Close the underside of a 3.5 kg floor robot. Datum: floor under the body's centre, nose at -y, mm.
- Chassis: flat at z 18; 2.3 pilot holes at (±52, -132), (±25, -50), (±84, -50), (±155, 20).
- Battery, 410 g, 137 x 38 at y -83.5, rests here at z 11.2.
- Roller frame: passes x -97 to 101, y -24 to 34. Hold up its 4.4 pivots (x -62 and 58, y -52, z 14.5); stop its arms, undersides z 13, 3 degrees down.
- Keep open: caster, 42 across, (0, -131); wheels, x ±106 to ±147, y -50 to 35; sensors, 15 x 5, (±36, -146) turned ±13 degrees, (±155.5, -11) turned 90; contacts, 18 x 14, (±40, -116).
- Side brush (-114, -92): 10 mm shaft from above, with 0.3 of play upward; hub top z 15.2 to radius 9.5, arm tops 6.9 at 35.
- The moving bumper leaves radius 164 about (0, 6). Tank: from y 40; y 28 outside x ±149.

Sills to 19 scrape it. 300,000 yearly.

Sills scrape this cover and it has many openings, so I mould it in ABS, 2.2 mm thick. The battery sets its lowest level: with the pack resting at z 11.2, the underside is flat at z 9. Outside a radius of 128 mm it rises to z 15.8, and the rim ends in a ramp of about 29 degrees, so a sill finds a slope and an upright edge of only 0.7 mm.

Over the side brush the cover becomes a cone that follows the falling arms, from z 15.5 near the hub to the flat at a radius of about 36 mm. That alone would leave 0.3 mm over the hub, and its shaft can rise by as much, so the hub could rub. The underside round the 14 mm hole therefore has a recess, 21 mm across and up to z 16.2, which leaves 1 mm over the hub, or 0.7 mm when the shaft has risen, and 1.5 mm of plastic. The hole itself does not grow to 21 mm, for that would leave the sills a rim only 2.5 mm wide.

The screws sit in 6.4 mm wells with 1.8 mm of plastic under each head. Six heads are fully sunk. The two at x ±155 stand out by about 1.7 mm, because the cover is shallow there, but they are still 13.8 mm above the floor. Two pads end at z 12.2, 0.1 mm under the roller frame's pivots, and keep them in place. Two lower rests near y -30 catch the arms at 3 degrees. The straight rear edge ends 1.2 mm short of the tank and carries an upright wall that closes the gap to the chassis. No screw holds this edge, and it hangs on two bridges beside the roller opening, about 62 mm long, 2.2 mm thick and at most 4.1 mm wide. If they were flat, a pull of 1 N would bend it down by about 5 mm and 4 N would bring the ABS to its yield point. So each bridge has a 1.6 mm rib up to z 17.8, 0.2 mm under the chassis, at x ±103.4 from y -50 to the rear wall. That makes the bridges about 40 times as stiff: 1 N bends them by about 0.15 mm, besides what the plate ahead of them gives, and it takes about 30 N to bring them to yield.

CAD program (build123d, mm):

```python
"""Bottom cover."""

import math
from functools import cache
from build123d import *

WALL = 1.8
DRAFT = 0.6
BIG = dict(d=2.9, long=9.5, head=5.5, high=2.4, pilot=2.3, clear=3.2, boss=6.2)
FLOOR_Z = 18
BUMP = 4
STEP_R = 164
COVER_Z, COVER_T, COVER_FLAT_R, COVER_END_Y = 9, 2.2, 128, 38.8
COVER_SCREWS = [(s * x, y) for s in (-1, 1) for x, y in ((52, -132), (25, -50), (84, -50), (155, 20))]
CONTACT_X = 40
CONTACT_Y = -116
CONTACT = (18, 14, 8.5)
CLIFF, CLIFFS = (18, 7, 14), [(-36, -146, -13), (36, -146, 13), (-155.5, -11, 90), (155.5, -11, 90)]
CASTER_Y = -131
FORK_R = 21
ROLLER_X = -2
FRAME_Z = 14.5
FRAME_PIVOT_Y = -52
FRAME_ARM_X = 60
SINK = 3
BAY_X = (-101.6, 102.5)
BAY_Y = (-28.5, 34.8)
DOME_X = (36, 82)
BRUSH_AT = (-114, -92)
HORN_Y = 28


def both_sides(points):
    return [(s * x, y) for s in (1, -1) for x, y in points]


SET_BACK = (0, BUMP)
FAR = 200


def rect(x0, x1, y0, y1, r=0):
    with BuildSketch() as outline:
        with Locations(((x0 + x1) / 2, (y0 + y1) / 2)):
            RectangleRounded(abs(x1 - x0), abs(y1 - y0), r) if r else Rectangle(abs(x1 - x0), abs(y1 - y0))
    return outline.sketch


def patch(wide, long, *places, r=0):
    """A rectangle round each place (x, y) or (x, y, turn)."""
    with BuildSketch() as outline:
        with Locations(*[Location((*p[:2], 0), (0, 0, p[2] if len(p) > 2 else 0)) for p in places or [(0, 0)]]):
            RectangleRounded(wide, long, r) if r else Rectangle(wide, long)
    return outline.sketch


def disc(d, *places):
    with BuildSketch() as outline:
        with Locations(*places or [(0, 0)]):
            Circle(d / 2)
    return outline.sketch


def poly(*points, r=0):
    if sum(a[0] * b[1] - a[1] * b[0] for a, b in zip(points, points[1:] + points[:1])) < 0:
        points = points[::-1]
    with BuildSketch() as outline:
        Polygon(*points, align=None)
        if r:
            fillet(outline.vertices(), r)
    return outline.sketch


def prism(outline, z0, z1, lean=DRAFT, on=Plane.XY):
    """The outline drawn from level z0 to z1. Its sides close in by lean on the way; walls to 3 mm stay square."""
    way, solids = on.z_dir * math.copysign(1, z1 - z0), []
    for face in outline.faces():
        solid = Solid.extrude(on.offset(z0) * face, way * abs(z1 - z0))
        if lean and (abs(z1 - z0) > 3 or lean != DRAFT):
            solid = solid.draft([f for f in solid.faces() if abs(f.normal_at().dot(way)) < 0.5], Plane(on.offset(z0).origin, z_dir=way), lean)
        solids.append(solid)
    return Part(solids)


def lathed(profile, *places):
    """A profile of (radius, height), turned about an upright axis at each place."""
    face = Plane.XZ * (poly(*profile) if isinstance(profile, list) else profile).face()
    return Part([Pos(*p) * Solid.revolve(face, 360, Axis.Z) for p in places or [(0, 0)]])


def pad(outline, z0, z1, lean=DRAFT, on=Plane.XY):
    add(prism(outline, z0, z1, lean, on).solids())


def pocket(outline, z0, z1, lean=DRAFT, on=Plane.XY):
    add(prism(outline, z0, z1, lean, on).solids(), mode=Mode.SUBTRACT)


def taper(long):
    """How much a drafted pin grows across along that length."""
    return 2 * abs(long) * math.tan(math.radians(DRAFT))


def bore(d, z0, z1, *places, lead=0, on=Plane.XY, drafted=False):
    """Holes from z0 to z1, with a lead-in chamfer at z0; a drafted one has its size at z1."""
    down, r = math.copysign(lead, z1 - z0), (d + drafted * taper(z1 - z0)) / 2
    mouth = [(r + lead, z0), (r, z0 + down)] if lead else [(r, z0)]
    add([on * s for s in lathed([(0, z0), *mouth, (d / 2, z1), (0, z1)], *places).solids()], mode=Mode.SUBTRACT)


def arm_level(y, angle):
    """The level of the roller frame's split plane at y, when it has swung up by that angle."""
    return FRAME_Z + (y - FRAME_PIVOT_Y) * math.tan(math.radians(angle))


def cover_blank(up=0):
    """All that lies over the bottom cover's underside, raised by up: a flat dish with a ramp round it and a hollow for the side brush."""
    edge = FLOOR_Z - COVER_T
    dish = lathed([(0, COVER_Z + up), (COVER_FLAT_R, COVER_Z + up), (STEP_R - 7, edge + up), (FAR + 60, edge + up), (FAR + 60, 40), (0, 40)], SET_BACK)
    return dish - lathed([(0, 0), (37, 0), (37, COVER_Z + up - 0.4), (17, edge + up - 0.3), (0, edge + up - 0.3)], BRUSH_AT)


COVER_R, COVER_AT, COVER_EDGE_Z = STEP_R - 0.7, (0, BUMP + 2), FLOOR_Z - 0.7


@cache
def make_bottom_cover():
    with BuildPart() as cover:
        plan = disc(2 * COVER_R, COVER_AT) & rect(-FAR, FAR, -FAR, HORN_Y - 1.5) + rect(-104.5, 104.5, 0, COVER_END_Y)
        plan -= patch(42, 100, *both_sides([(126.5, -2)]), r=3)
        add(cover_blank() - cover_blank(COVER_T))
        add(prism(plan, 0, FLOOR_Z, 0), mode=Mode.INTERSECT)
        add(lathed([(COVER_R + 1, COVER_EDGE_Z + 0.55), (COVER_R - 9, COVER_EDGE_Z - 4.95), (COVER_R + 1, COVER_EDGE_Z - 4.95)], COVER_AT), mode=Mode.SUBTRACT)  # the ramp for sills
        pad(rect(-104.3, 104.3, COVER_END_Y - 2, COVER_END_Y - 0.4), COVER_Z + 1, FLOOR_Z)
        pad(patch(1.6, 87.6, *both_sides([(103.4, -6.2)])), COVER_Z + 1, FLOOR_Z - 0.2)  # ribs that stiffen the bridges beside the roller, and end in the rear wall
        add(prism(disc(9.8, *COVER_SCREWS), FLOOR_Z, COVER_Z - 1, -1) & cover_blank(1))
        pocket(disc(6.4, *COVER_SCREWS), FLOOR_Z - WALL, COVER_Z - 1, -1)
        bore(BIG["clear"], FLOOR_Z - WALL, FLOOR_Z, *COVER_SCREWS)
        pocket(rect(BAY_X[0] + 0.2, BAY_X[1] - 0.5, -25, BAY_Y[1] + 0.6, 3) + rect(DOME_X[1] - 2, BAY_X[1] - 0.5, -28, 0, 3), 0, FLOOR_Z, 0)
        pocket(disc(2 * FORK_R + 3, (0, CASTER_Y)) + disc(14, BRUSH_AT) + patch(CLIFF[0] - 2, CLIFF[1] - 1, *CLIFFS, r=1), 0, FLOOR_Z, 0)
        pocket(disc(21, BRUSH_AT), 0, FLOOR_Z - 1.8, 0)  # a recess over the side brush's hub, which can rise by 0.3
        pocket(patch(CONTACT[0] + 1, CONTACT[1] + 1, *both_sides([(CONTACT_X, CONTACT_Y)]), r=1), 0, FLOOR_Z, 0)
        # Pads under the frame's pivots, and the rests on which its arms lie
        for x in (ROLLER_X - FRAME_ARM_X, ROLLER_X + FRAME_ARM_X):
            pad(patch(17, 2, (x, FRAME_PIVOT_Y)), COVER_Z + 1, FRAME_Z - 2.3)
            pad(patch(12, 1.6, (x, -30.5)), COVER_Z + 1, arm_level(-29.7, -SINK) - 1.5)
    return cover.part


result = make_bottom_cover()
```
